Inside a robot's wrist, this shaft takes a belt drive to a mitre gear. Positions run along its axis from the point where the two gears' axes meet, in mm.

- Mitre gear: bore 8, from 8 to 16, keyed 2 × 2 × 6. A shim behind it, 0.5 to 1.5 thick and nominally 1, sets the backlash, so it needs a shoulder at 17.
- Bearings, 8 × 16 × 5: 19 to 24 and 34 to 39. The inner rings are bonded on. The first must be held at 19.
- Lip seal for an 8 mm shaft: 39.5 to 42.5.
- Belt pulley: bore 8, from 47 to 54, keyed 2 × 2 × 6.
- The shaft enters the bearings from the gear's side.
- 0.8 N m at peak, about 100 N of belt pull, 5,000 rpm.
- Grease on the gear's side, dry at the belt.
- 3,000 pieces a year.

Everything on this shaft is round and 8 mm, so it is turned from C45 bar, with two keyways milled afterwards. The seal's track is hardened and ground with the bearing seats.

A collar, 10 mm across and 2 mm wide, does two jobs: one face backs the gear's shim at 17, the other holds the first bearing at 19. The rest measures 7.97 mm, which slides through the bearings and leaves a film for the bonding compound.

The shaft is 46.5 mm long, from 8 to 54.5. The keyways are 1.2 mm deep and lie 1 mm from the ends. Torsion on the 6.8 mm left there is 16 × 800 / (π × 6.8³) = 13 MPa. The belt pulls 14 mm outside the middle of the second bearing: 1.4 N m, or about 28 MPa of bending. Both are low for C45.

The part in CadQuery (millimetres):

```python
"""Cross shaft. Takes the belt drive from its pulley to the mitre gears.

z = 0 is the collar's face toward the gear, at 17 in the brief: z is the brief's position less 17, and the gear's end lies below.
"""

import math
import cadquery as cq

SHORT_KEY = (2, 6, 1.2, 1)  # DIN 6885 A, square: width, length; sunk into the shaft, and this far from its end
PLAY = 0.03
MITRE_FRONT = 8
MITRE_BACK = 16
MITRE_SHIM = (8, 14, 1)  # DIN 988, behind each hub: picked from 0.5 to 1.5 by the gauged depth of its shoulder, for 0.05 to 0.1 of backlash
MITRE_SHOULDER = MITRE_BACK + MITRE_SHIM[2]
CROSS_BEARING = (8, 16, 5)
CROSS_COLLAR = (10, 2)
CROSS_SHAFT_L = 46.5

CROSS_R, CROSS_START = CROSS_BEARING[0] / 2, MITRE_FRONT - MITRE_SHOULDER
CROSS_END, CROSS_SEAT_R = CROSS_START + CROSS_SHAFT_L, CROSS_R - PLAY / 2  # a sliding fit, bonded in its bearings with retaining compound
CROSS_OUTSIDE = [(CROSS_R - 0.4, CROSS_END), (CROSS_SEAT_R, CROSS_END - 0.7), (CROSS_SEAT_R, CROSS_COLLAR[1]), (CROSS_COLLAR[0] / 2, CROSS_COLLAR[1]),
                 (CROSS_COLLAR[0] / 2, 0), (CROSS_SEAT_R, 0), (CROSS_SEAT_R, CROSS_START + 0.7), (CROSS_R - 0.4, CROSS_START)]


def keyway(key, tip):
    """The key's seat, toward +x, near the shaft's end at z = tip."""
    width, length, sunk, end = key
    z = tip - math.copysign(end + length / 2, tip)
    return cq.Workplane("YZ", origin=(CROSS_R, 0, z)).slot2D(length, width, 90).extrude(-sunk)


blank = (
    cq.Workplane("XZ")
    .polyline([(0, CROSS_END), *CROSS_OUTSIDE, (0, CROSS_START)])
    .close()
    .revolve(360, (0, 0, 0), (0, 1, 0))
)

result = blank.cut(keyway(SHORT_KEY, CROSS_START)).cut(keyway(SHORT_KEY, CROSS_END))
```
